This cover closes the foot of a delivery robot's cabin. Positions are x/y from midway between the drive wheels, heights from the floor, in mm.

It hangs under a floor plate (underside 235), whose 5 mm holes at 150/±110 and −170/±135 take screws from above. A lidar looks out beneath, so nothing may hang below 222. The covers above start at 313 ahead of x 28 and at 286 behind; the doors' lower edge is at 283. The cabin spans −250 to 233/±210, corner radii 105 front, 85 rear.

Through it pass four 18 mm risers, 75 and −105/±85, and a 44 × 14 connector at −165/−98. It holds a 36 × 28 camera in the nose, 255 high, and a key switch in the back, 260 high, 16 across with 14.5 flats. Spacers 10 across sit at 36/±210, 293 high.

Liquid spilt in the cabin may reach it, and must not run on down the risers or connector. 600 a year.

A shallow tray with a rounded foot, many openings and 600 a year suits a moulding. I use ABS, 2.5 mm thick, with 0.6° draft on the outer wall, drawn upright. Slides form the camera's window and the key switch's flatted hole; the two spacer holes are drilled afterwards.

The floor lies at 222, just above the lidar's view. Its edge is rounded with 14 mm. The rim follows its neighbours: up to 313 in front, 286 behind, and cut away 2 mm below the doors.

Against spills, each riser hole and the connector's window has a collar 2 mm thick and 6 mm high. Liquid gathers on the floor outside the collars and leaves by two 8 mm drains at x 170, y ±90, well away from the connector. The collars end 4.5 mm below the floor plate.

Four bosses reach up to that plate and take 3.9 mm screws that cut their own thread, so no fixing shows from outside.

CAD program (build123d, mm):

```python
"""Lower ring."""

import functools
import math
from build123d import *

HALF_W = 210
NOSE_X, NOSE_R, NOSE_CORNER = 233, 700, 105
TAIL_X, TAIL_R, TAIL_CORNER = -250, 750, 85
DRAFT = 0.6  # degrees, on all moulded walls
THIN_WALL = 2.5
RING_Z, RING_TOP, RING_ROUND = 222, 286, 14
COLLAR_T, COLLAR_H, DRAIN_D, DRAINS = 2, 6, 8, [(170, 90), (170, -90)]  # in the ring's floor
KEY_Z, KEY_D, KEY_FLATS, KEY_PLAY = 260, 16, 14.5, 0.2
PILLAR_X = 28
PILLAR_Z0 = 313
DOOR_Z0 = 283
DOOR_Z1 = 917
DOOR_CORNER = 12
DOORWAY_CORNER = 5
DOOR_GAP = 2
DOOR_EDGE, DOOR_BEVEL, DOOR_HINGE_GAP = 56, 25, 3  # its edge lies at 56 degrees round the corner and is cut 25 degrees to X
LOW_CAMERA_Z = 255
CAMERA_W = 36
LOW_CAMERA_H = 28
SPACER_HOLE = 10.1
POSTS = [(x, s * 85) for x in (75, -105) for s in (-1, 1)]
POST_D = 18
DRAWER_AT = (-165, -98)
DRAWER_WINDOW = (50, 20)
FLOOR_Z = 235
TRAY_Z = 275
TRAY_T = 3
UPRIGHT_XS = (36, -140)
RING_BOSSES = [(x, s * y) for x, y in ((150, 110), (-170, 135)) for s in (-1, 1)]
ANGLE_HOLE = 15
LEAN = math.tan(math.radians(DRAFT))
TRAY_TOP = TRAY_Z + TRAY_T
DOOR_MID = (DOOR_Z0 + DOOR_Z1) / 2
LOW_SCREW_Z = TRAY_TOP + ANGLE_HOLE
PILOT = {2.9: 2.3, 3.9: 3.1}  # holes for screws in plastics
SIDES = (1, -1)


def polar(centre, radius, angle):
    return centre[0] + radius * math.cos(math.radians(angle)), centre[1] + radius * math.sin(math.radians(angle))


NOSE_CENTRE, TAIL_CENTRE = (NOSE_X - NOSE_R, 0), (TAIL_X + TAIL_R, 0)
NOSE_TURN = math.degrees(math.asin((HALF_W - NOSE_CORNER) / (NOSE_R - NOSE_CORNER)))
TAIL_TURN = math.degrees(math.asin((HALF_W - TAIL_CORNER) / (TAIL_R - TAIL_CORNER)))
FRONT_CORNER = polar(NOSE_CENTRE, NOSE_R - NOSE_CORNER, NOSE_TURN)
REAR_CORNER = polar(TAIL_CENTRE, TAIL_R - TAIL_CORNER, 180 - TAIL_TURN)
PLAN_ARCS = (  # centre, radius, from, to; counter-clockwise from the nose
    (NOSE_CENTRE, NOSE_R, -NOSE_TURN, NOSE_TURN), (FRONT_CORNER, NOSE_CORNER, NOSE_TURN, 90),
    (REAR_CORNER, TAIL_CORNER, 90, 180 - TAIL_TURN), (TAIL_CENTRE, TAIL_R, 180 - TAIL_TURN, 180 + TAIL_TURN),
    ((REAR_CORNER[0], -REAR_CORNER[1]), TAIL_CORNER, 180 + TAIL_TURN, 270), ((FRONT_CORNER[0], -FRONT_CORNER[1]), NOSE_CORNER, 270, 360 - NOSE_TURN))


def plan(off=0, z=0, arcs=PLAN_ARCS, nose_back=0):
    """The plan as a face, grown by off, with its front drawn back by nose_back."""
    arcs = [((c[0] - nose_back * (a0 < 90 or a0 >= 270), c[1]), r, a0, a1) for c, r, a0, a1 in arcs]
    bows = [Edge.make_three_point_arc(*((*polar(c, r + off, a), z) for a in (a0, (a0 + a1) / 2, a1))) for c, r, a0, a1 in arcs]
    flanks = [Edge.make_line(a @ 1, b @ 0) for a, b in zip(bows, bows[1:] + bows[:1]) if (a @ 1 - b @ 0).length > 0.01]
    return Face(Wire(bows + flanks))


def contour(profile, arcs=PLAN_ARCS):
    """The solid that a profile of (offset, z) or (offset, z, corner radius) sweeps round the plan."""
    line = Wire.make_polygon([(p[0], p[1], 0) for p in profile], close=False)
    for off, z, *radius in profile:
        if radius:
            line = line.fillet_2d(radius[0], [line.vertices().sort_by_distance((off, z, 0))[0]])
    faces = [plan(*profile[0][:2], arcs), plan(*profile[-1][:2], arcs)]
    for (centre, r, a0, a1), following in zip(arcs, arcs[1:] + arcs[:1]):
        start, end = (Location((*polar(centre, r, a), 0), (0, 0, a)) * Rot(90, 0, 0) for a in (a0, a1))
        faces += [Face.revolve(edge.moved(start), a1 - a0, Axis((*centre, 0), (0, 0, 1))) for edge in line.edges()]
        flank = Vector(*polar(*following[:3])) - end.position
        if flank.length > 0.01:
            faces += [Face.extrude(edge.moved(end), flank) for edge in line.edges()]
    return Solid(Shell(faces)).fix()


def inset(profile, wall):
    """A profile that runs from the bottom up, moved inward by one wall."""
    ways = [(Vector(b[0], b[1]) - Vector(a[0], a[1])).normalized() for a, b in zip(profile, profile[1:])]
    normals = [Vector(-w.Y, w.X) for w in ways]
    out = []
    for (off, z, *radius), before, after in zip(profile, normals[:1] + normals, normals + normals[-1:]):
        shift = (before + after) * (wall / (1 + before.dot(after)))
        out.append((off + shift.X, z + shift.Y, *(r - math.copysign(wall, before.cross(after).Z) for r in radius)))
    return out


def prism(plane, points, length, radius=0, taper=0):
    """A polygon on a plane, with round corners, extruded along the plane's normal."""
    with BuildPart() as solid:
        with BuildSketch(plane) as outline:
            Polygon(*points, align=None)
            if radius:
                fillet(outline.vertices(), radius)
        extrude(amount=length, dir=plane.z_dir, taper=taper)
    return solid.part


def block(x0, x1, y0, y1, z0, z1):
    return Solid.make_box(x1 - x0, y1 - y0, z1 - z0, Plane((x0, y0, z0)))


def peg(at, way, d, length, draft=0):
    """A boss or core pin, d across where it starts; it grows by the draft."""
    plane = Plane(at, z_dir=way)
    return Solid.make_cone(d / 2, d / 2 + length * math.tan(math.radians(draft)), length, plane) if draft else Solid.make_cylinder(d / 2, length, plane)


def core_pin(at, way, d, length):
    """The hole for a screw that cuts its own thread; it narrows by the draft."""
    return peg(at, way, d, length, -DRAFT)


def window(at, way, width, height, radius, length=30, across=(0, 1, 0)):
    """An oblong that reaches from a point inside a wall out through it."""
    way = Vector(way).normalized()
    with BuildPart() as solid:
        with BuildSketch(Plane(at, x_dir=Vector(across) - way * way.dot(Vector(across)), z_dir=way)):
            if 2 * radius >= min(width, height):
                SlotOverall(max(width, height), min(width, height), rotation=90 * (height > width))
            else:
                RectangleRounded(width, height, radius)
        extrude(amount=length)
    return solid.part


def ring_off(z):
    return (z - PILLAR_Z0) * LEAN


@functools.cache
def door_way(gap, hinge_gap, lean=0):
    """The room of the left leaf, grown by the gaps. With lean its side is drafted toward the middle height."""
    edge = polar(FRONT_CORNER, NOSE_CORNER, DOOR_EDGE)
    plane = Location((*edge, DOOR_MID), (0, 0, DOOR_BEVEL)) * Location(Plane.YZ.offset(-20))
    half = DOOR_Z1 - DOOR_MID + gap
    with BuildPart() as way:
        with BuildSketch(Plane(plane)) as outline:
            Polygon((-240, -half), (hinge_gap, -half), *[(hinge_gap + lean * half, 0)] * bool(lean), (hinge_gap, half), (-240, half), align=None)
            fillet([v for v in outline.vertices() if v.X > -1 and abs(v.Y) > 1], DOORWAY_CORNER if gap else DOOR_CORNER)
        extrude(amount=80, both=True)
        add(block(140, 300, -1, 250, 0, 1100), mode=Mode.INTERSECT)
    return way.part


def doorway():
    left = door_way(DOOR_GAP, DOOR_HINGE_GAP, LEAN)
    return [left, left.mirror(Plane.XZ)]


def drawer_way(z, wall=0, height=12):
    """The window for the connector between base and cabin; with a wall, the collar round it"""
    with BuildPart() as way:
        with BuildSketch(Plane((*DRAWER_AT, z))):
            RectangleRounded(*(size + 2 * wall for size in DRAWER_WINDOW), 3 + wall)
        extrude(amount=height, taper=1 if wall else -1)
    return way.part


@functools.cache
def ring_body(wall=0):
    top = PILLAR_Z0 + 10 + wall
    return contour(inset([(-60, RING_Z), (ring_off(RING_Z), RING_Z, RING_ROUND), (ring_off(top), top)], wall))


def ring_window(length=30):
    return window((NOSE_X - 8, 0, LOW_CAMERA_Z), (1, 0, 0), CAMERA_W, LOW_CAMERA_H, 4, length)


def key_hole(length=30):
    """With two flats, for the key switch."""
    with BuildPart() as hole:
        with BuildSketch(Plane((TAIL_X + 8, 0, KEY_Z), x_dir=(0, 1, 0), z_dir=(-1, 0, 0))):
            Circle((KEY_D + KEY_PLAY) / 2)
            Rectangle(KEY_FLATS + KEY_PLAY, 2 * KEY_D, mode=Mode.INTERSECT)
        extrude(amount=length)
    return hole.part


drilled = True

floor = RING_Z + THIN_WALL
with BuildPart() as ring:
    add(ring_body())
    add(ring_body(THIN_WALL), mode=Mode.SUBTRACT)
    add(prism(Plane.XZ.offset(-300), [(-300, RING_TOP), (PILLAR_X - 1, RING_TOP), (PILLAR_X, PILLAR_Z0), (300, PILLAR_Z0), (300, 400), (-300, 400)], 600), mode=Mode.SUBTRACT)
    add([*doorway(), ring_window(), key_hole()], mode=Mode.SUBTRACT)
    add([peg((x, y, FLOOR_Z), (0, 0, -1), 8, FLOOR_Z - RING_Z - 1, 1) for x, y in RING_BOSSES])
    add([core_pin((x, y, FLOOR_Z), (0, 0, -1), PILOT[3.9], 10.5) for x, y in RING_BOSSES], mode=Mode.SUBTRACT)
    add([*(peg((x, y, floor + COLLAR_H), (0, 0, -1), POST_D + 2 + 2 * COLLAR_T, COLLAR_H + 1, 1) for x, y in POSTS), drawer_way(floor - 1, COLLAR_T, COLLAR_H + 1)])
    add([*(peg((x, y, RING_Z), (0, 0, 1), d, THIN_WALL + COLLAR_H + 1, 1) for d, holes in ((POST_D + 2, POSTS), (DRAIN_D, DRAINS)) for x, y in holes), drawer_way(RING_Z)], mode=Mode.SUBTRACT)
    if drilled:
        add([peg((UPRIGHT_XS[0], s * (HALF_W - 8), LOW_SCREW_Z), (0, s, 0), SPACER_HOLE, 12) for s in SIDES], mode=Mode.SUBTRACT)

result = ring.part
```
